Four of these bars hold a 250 kN die casting clamp together and guide its moving plates; each takes 62.5 kN of pull every few seconds. They stand 210 by 270 mm apart, and dies 160 mm wide must pass between them. Lengths are from the fixed platen's die face, plus toward the nozzle.

- 0 to +200: fixed platen and spacer, bores 32 and 32.5 mm. The platen needs a stop at 0.
- +200 to +272: head plate, with a 32 mm bore for 20 mm, then an M30 thread.
- Moving platen: bronze bushes of 40 mm bore. Its rear face gets back to −518.
- Tail platen: bronze bushes of 60 mm bore. It moves between −805 and −535.
- −1,055 to −1,155: end plate, bore 40 mm, which needs a stop at its front. An M36 nut, 31 mm high, holds it from behind.

The bar is screwed into the head plate before the end plate goes on. 400 a year.

Each bar is tension rod, guide and spacer in one, so I turn it from tempered 42CrMo4 in one piece, 1,483 mm long. The weakest section is the M30 thread: 62,500 N / 561 mm² = 111 MPa. About 46 mm of it sit in the head plate.

A bar that is only screwed in loosely would break there in time: each shot would load the thread from 0 to 111 MPa, or ±56 MPa, and an M30 thread endures only about ±42 MPa. So each bar must be tightened to 500 N m, which clamps the fixed platen and the spacer between the bar's step and the head plate with about 500 / (0.2 × 0.030) = 83 kN. As that is more than 62.5 kN, the thread's load hardly changes from shot to shot. It stays near 83,000 / 561 = 148 MPa, which tempered 42CrMo4 bears easily.

Beside the dies the bar is 40 mm thick, which leaves 170 mm for dies of 160 mm. Behind, it is 60 mm from −1,055 to −531, so the tail platen's bushes never run off. An 8 mm cone joins the two and ends 5 mm behind the moving platen's last position.

The steps are the stops: from 40 to 32 mm at the fixed platen, and from 60 to 40 mm at the end plate.

The guiding lengths are ground 0.06 mm under the bushes' bores and hard-chromed against wear. Two flats, 36 mm across, are milled on the rear seat. A spanner turns the bar in by them, and the end plate later covers them.

The model, in OpenSCAD:

```openscad
// Tie bar.

$fn = 96;

RUN = 0.06;
BAR_D = 40;
BAR_THICK = 60;
BAR_FRONT = 30;
BAR_REAR = 36;
FRONT_SEAT = 32;
REAR_SEAT = 40;
BAR_STEP = 8;  // with the thickest die open, the moving platen stops 5 short of this cone
END_U = -1155;
END_T = 100;
TAIL_U = -625;
TAIL_T = 90;
HEAD_U = 200;
HEAD_SEAT = 20;
HEAD_THREAD = 72;
BAR_FLATS = [36, [END_U + 20, END_U + 40]];  // width across the flats, span along the bar
BAR_U = [END_U - 62, HEAD_U + HEAD_THREAD - 6];

// Half section of the bar as (radius, z).
module tie_bar_profile() {
    rear = BAR_U[0];
    front = BAR_U[1];
    shoulder = END_U + END_T;
    step = TAIL_U + TAIL_T + 4;
    seat = HEAD_U + HEAD_SEAT;
    thick = (BAR_THICK - RUN) / 2;
    thin = (BAR_D - RUN) / 2;
    rear_seat = (REAR_SEAT - RUN) / 2;
    front_seat = (FRONT_SEAT - RUN) / 2;

    polygon([
        [0, rear],
        [BAR_REAR / 2 - 3, rear],
        [BAR_REAR / 2, rear + 3],
        [BAR_REAR / 2, END_U + 10],
        [rear_seat, END_U + 15],
        [rear_seat, shoulder],
        [thick, shoulder],
        [thick, step],
        [thin, step + BAR_STEP],
        [thin, -2],
        [thin - 0.6, 0],
        [front_seat, 0],
        [front_seat, seat - 9],
        [BAR_FRONT / 2, seat - 6],
        [BAR_FRONT / 2, front - 2.5],
        [BAR_FRONT / 2 - 2.5, front],
        [0, front]
    ]);
}

module tie_bar() {
    difference() {
        rotate_extrude() tie_bar_profile();

        // wrench flats
        for (a = [0, 180])
            rotate([0, 0, a])
                translate([BAR_FLATS[0] / 2, -REAR_SEAT, BAR_FLATS[1][0]])
                    cube([REAR_SEAT - BAR_FLATS[0] / 2, 2 * REAR_SEAT, BAR_FLATS[1][1] - BAR_FLATS[1][0]]);
    }
}

tie_bar();
```
